Design the left end wall of a chest, 265 mm deep. Places are measured from the front edge, then up from the lower edge.

- Front rail and back meet it with laps 12 mm thick, 8 mm past its inner face. The closing flap's lap is up to 12 mm thick and goes 7 mm past it.
- Two floor boards, 12 mm thick, middles at heights 26 and 146, enter 5.5 mm. The upper one enters only from 41 mm behind the front edge. They swell front to back by 0.7 % a year.
- The lid lands at height 310. Its skirt is 11 mm thick and needs a lip inside it, up to 316.
- Handle: 400 N upward, on plates 3 mm thick at (81.5, 182) and (183.5, 182), each with four 3.5 x 20 screws at ±5.2 and ±13.5.
- Inside, 4 mm stay plates take 3.5 x 20 screws at (147.5, 277), (147.5, 301), (130.8, 110) and (154.8, 110).
- Corner guards 3 mm thick, with 1 mm fillets inside, and an edge clip 1 mm thick are screwed on below. Their 3.5 x 12 screws sit at (19, 12.5) and (246, 12.5) for the guards and (132.5, 14.5) for the clip.
- 200 a year.

Grain direction comes first. Set upright, it keeps the lid's seat at a constant height and lets the wall swell front to back together with the floor boards. The wall is an edge-glued, quarter-sawn mahogany board 20 mm thick, routed on both faces.

Rebates 12 mm wide along the front and back edges leave 12 mm of wood outside, and take the rail, the back and the flap. The floor housings are 12.2 mm wide and 6 mm deep, under a third of the thickness. The upper one stops about 30 mm short of the front with a round end, so it stays hidden behind the board when the flap is down.

On top, the outer 12 mm is cut down to 310, which leaves a lip 8 mm thick. The handle's pilots go 17 mm deep from outside and those of the stay plates 16 mm from inside, so neither breaks through. The outer edges are chamfered 1 mm, which clears the fillets inside the guards.

The part in CadQuery (millimetres):

```python
"""Left end.

x runs forward from the middle of its depth, so the front edge is at x = 132.5; y runs inward from the outer face and z up from the lower edge.
The stays are worked out in the chest's axes, where y runs backward from the middle.
"""

from math import sqrt
import cadquery as cq

D, H = 265, 310  # to the shoulder that the lid lands on
T = 20  # walls, flap frame and lid rim
LAP = 12  # left standing outside each corner rebate and the lip
LIP = 6
BREAK = 1  # chamfer on the outer edges
GAP = 1  # round the flap
FIT = 0.2
BOARD = 12  # bottom and shelf
HOUSING = 6
BOTTOM_Z, SHELF_Z = 26, 146  # their middles
SHELF_STOP = 36  # the shelf's housing stops short of the front
HOUSED = BOARD + FIT
HINGE_OUT = 2.5  # pin outside the wall
LID_PIN_Z, FLAP_PIN_Z = H + LIP, 50
FIELD_H = 186
FIELD_Z = 185
FLAP_OPEN = 90  # level, where the slots of its stays end
RAIL_H = FLAP_PIN_Z - GAP / 2
BOTTOM_RAIL_W = FIELD_Z - FIELD_H / 2 - RAIL_H - GAP
LID_H = 50
LID_GAP = 0.5  # at the hinges, so that the lid lands on its front corners
TOP_T = 15
LID_STOP = 100  # where the slots end
ROUND_PILOT = 2.5
SHORT, LONG = 12, 20
CAST_T = 3
GUARD_SCREW = (19, 12.5)
CLIP_T = 1
CLIP_SCREW = 14.5
HANDLE_X, HANDLE_Z = 51, 182
HANDLE_HOLES = [(x, y) for x in (-5.2, 5.2) for y in (-13.5, 13.5)]
STAY_PLATE_T = 4  # brackets and guides
BRACKET_DROP = 13.5
BRACKET_Y = 75  # from the middle of the chest, lid shut
GUIDE_Y = 15
GUIDE_Z = 289
GUIDE_HOLE = 12
FLAP_GUIDE_Z = 110  # the flap has a pair of the same stays, under the shelf
FLAP_BRACKET_Z = FIELD_Z - FIELD_H / 2 - BOTTOM_RAIL_W / 2  # on the middle of the bottom rail
BOTH = (-1, 1)


def outside_pilots(places, depth):
    """Pilot holes into a wall's outer face."""
    return cq.Workplane("XZ").pushPoints(places).circle(ROUND_PILOT / 2).extrude(-depth)


def inside_pilots(places, depth):
    return cq.Workplane("XZ", origin=(0, T, 0)).pushPoints(places).circle(ROUND_PILOT / 2).extrude(depth)


GUARD_SCREWS = [(s * (D / 2 - GUARD_SCREW[0]), GUARD_SCREW[1]) for s in BOTH]
HANDLE_SCREWS = [(s * HANDLE_X + x, HANDLE_Z + z) for s in BOTH for x, z in HANDLE_HOLES]


def turned(y, z, angle):
    """Turns about a line along x."""
    return cq.Location((0, y, z)) * cq.Location((0, 0, 0), (1, 0, 0), angle) * cq.Location((0, -y, -z))


def position(location):
    return cq.Vector(location.toTuple()[0])


CASE = cq.Location((0, 0, CAST_T))
LID_PIN = (D / 2 + HINGE_OUT, LID_PIN_Z)


def lid_at(angle):
    return CASE * turned(*LID_PIN, -angle) * cq.Location((0, 0, H + LID_GAP))


FLAP_PIN = (-D / 2 - HINGE_OUT, FLAP_PIN_Z)
LID_PIVOT = position(lid_at(LID_STOP) * cq.Location((0, BRACKET_Y, LID_H - TOP_T - BRACKET_DROP)))
FLAP_PIVOT = position(turned(*FLAP_PIN, FLAP_OPEN) * cq.Location((0, T - D / 2 + BRACKET_DROP, FLAP_BRACKET_Z)))
STAY_REACH = (LID_PIVOT - position(CASE * cq.Location((0, GUIDE_Y, GUIDE_Z)))).Length
FLAP_GUIDE_Y = round(FLAP_PIVOT.y + sqrt(STAY_REACH ** 2 - (FLAP_GUIDE_Z - FLAP_PIVOT.z) ** 2), 1)
GUIDE_SCREWS = [(GUIDE_Y, GUIDE_Z + s * GUIDE_HOLE) for s in BOTH] + [(FLAP_GUIDE_Y + s * GUIDE_HOLE, FLAP_GUIDE_Z) for s in BOTH]
front = 1

end = (
    cq.Workplane("XY")
    .box(D, T, H + LIP, centered=(True, False, False))
    .faces("<Y")
    .edges("not >Z")
    .chamfer(BREAK)
)
corner = (
    cq.Workplane("XZ", origin=(0, T + BREAK, 0))
    .polyline([(D / 2 - 2 * BREAK, -BREAK), (D / 2 + BREAK, -BREAK), (D / 2 + BREAK, 2 * BREAK)])
    .close()
    .extrude(T + 2 * BREAK)
)
shoulder = cq.Workplane("XY", origin=(0, 0, H)).box(D, LAP, LIP, centered=(True, False, False))
rebates = (
    cq.Workplane("XY")
    .pushPoints([(s * (D - LAP) / 2, (LAP + T) / 2) for s in BOTH])
    .rect(LAP, T - LAP)
    .extrude(H + LIP)
)
end = end.cut(corner).cut(corner.mirror("YZ")).cut(shoulder).cut(rebates)

bottom_housing = cq.Workplane("XY", origin=(0, T - HOUSING / 2, BOTTOM_Z)).box(D, HOUSING, HOUSED)
shelf_housing = (
    cq.Workplane("XZ", origin=(0, T, 0))
    .center(-front * D / 2, SHELF_Z)
    .slot2D(2 * (D - SHELF_STOP) + HOUSED, HOUSED)
    .extrude(HOUSING)
)
end = end.cut(bottom_housing).cut(shelf_housing)

end = (
    end.cut(outside_pilots(GUARD_SCREWS, SHORT - CAST_T))
    .cut(outside_pilots([(0, CLIP_SCREW)], SHORT - CLIP_T))
    .cut(outside_pilots(HANDLE_SCREWS, LONG - CAST_T))
    .cut(inside_pilots([(-front * y, z) for y, z in GUIDE_SCREWS], LONG - STAY_PLATE_T))
)

result = end
```
